Between the motor and the brush roller of a small vacuum robot sits one intermediate gear, which turns freely on a fixed 3 mm steel pin.

- The motor runs at about 8,900 rpm under load and the roller should do about 1,100.
- Motor and roller axes are 37.0 mm apart. The pin may stand anywhere that suits the gear.
- Motor pinion: brass, module 0.6, 12 teeth, profile shift +0.3, between 2.2 and 6.2 mm from the motor's front face.
- Roller wheel: nylon, module 0.8, 37 teeth, shift -0.3, between 8.4 and 12.4 mm.
- Pressure angle is 20 degrees.
- Along the pin the gear has room from 2.0 to 12.7 mm.
- A bearing boss 15 mm across surrounds the roller's axis up to 8 mm.
- The roller's torque peaks at 0.12 N m.
- Grease is applied once, for life.

The speeds ask for about 8 to 1 in two steps. A wheel of 42 teeth on the motor's 12 gives 3.5, and a pinion of 16 driving the 37 gives 2.31: together 8.1.

The axes are then 16.2 and 21.2 mm apart, 37.4 mm in all, which just spans the 37.0 mm. A 40-tooth wheel would reach only 36.8. The 42-tooth wheel is 26 mm across and passes the bearing boss by 0.7 mm.

Wheel and pinion are one acetal moulding. Three pin gates feed it, spaced evenly round the pinion on the wheel's face, where their stubs touch nothing. A single sprue would have to stand beside the bore, and the gear would shrink out of round. Acetal slides well on steel, and against brass and nylon it never meets its own kind. The 16-tooth pinion is shifted by +0.3 so that its roots aren't undercut.

The wheel is 2.5 mm wide. The pinion carries on to 12.5 mm, past the roller wheel's face, so the gear fills its room but for 0.4 mm and can't wander. At peak the pinion's teeth carry 0.12 N m / 14.8 mm = 8 N. The bore is 3.15 mm.

The part in FreeCAD (millimetres):

```python
"""Roller first gear."""

import math
import FreeCAD as App
import Part
from FreeCAD import Vector

RUN = 0.15  # on the diameter, where a moulded piece turns on steel or bronze
PRESSURE_ANGLE, SHIFT, BACKLASH = 20, 0.3, 0.12
ROLLER_STAGES = [(0.6, 12, 42), (0.8, 16, 37)]  # 8.1 to 1
CASE_H = 14.5
PLANES = [(2.2, 4.7), (5.0, 8.0), (8.4, 12.4)]  # the wheels' faces, from the motor's front


def sin(angle):
    return math.sin(math.radians(angle))


def cos(angle):
    return math.cos(math.radians(angle))


def tan(angle):
    return math.tan(math.radians(angle))


def polar(r, angle):
    return Vector(r * cos(angle), r * sin(angle), 0)


def prism(profile, start, end):
    return profile.translated(Vector(0, 0, start)).extrude(Vector(0, 0, end - start))


def rod(d, start, end):
    return Part.makeCylinder(d / 2, end - start, Vector(0, 0, start))


def tip_r(module, teeth, shift):
    return module * (teeth / 2 + 1 + shift)


def toothed(module, teeth, shift):
    """An involute spur gear's outline, with a tooth on +x."""
    def involute(angle):
        return math.tan(angle) - angle

    base, tip = module * teeth / 2 * cos(PRESSURE_ANGLE), tip_r(module, teeth, shift)
    root = tip - 2.25 * module
    foot = max(base, root)
    at_base = (math.pi / 2 + 2 * shift * tan(PRESSURE_ANGLE) - BACKLASH) / teeth + involute(math.radians(PRESSURE_ANGLE))
    flank = [(r, math.degrees(at_base - involute(math.acos(base / r)))) for r in (foot, (foot + tip) / 2, tip)]
    edges = []
    for a in (k * 360 / teeth for k in range(teeth)):
        rising, falling = [polar(r, a - half) for r, half in flank], [polar(r, a + half) for r, half in flank[::-1]]
        following = a + 360 / teeth - flank[0][1]
        gap = [falling[-1], *([polar(root, a + flank[0][1]), polar(root, following)] if root < base else []), polar(foot, following)]
        edges += [Part.Arc(*rising).toShape(), Part.makeLine(rising[-1], falling[0]), Part.Arc(*falling).toShape()]
        edges += [Part.makeLine(p, q) for p, q in zip(gap, gap[1:])]
    return Part.Face(Part.Wire(edges))


def pinion_of(stage):
    return toothed(stage[0], stage[1], SHIFT)


def wheel_of(stage):
    return toothed(stage[0], stage[2], -SHIFT)


stages = ROLLER_STAGES
k = 0
pin_d = 3
top = PLANES[2][1] + 0.1

gear = prism(wheel_of(stages[k]), *PLANES[k])
gear = gear.fuse(prism(pinion_of(stages[k + 1]), PLANES[k][1], top)).removeSplitter()
gear = gear.cut(rod(pin_d + RUN, 0, CASE_H))

result = gear
Part.show(result)
```
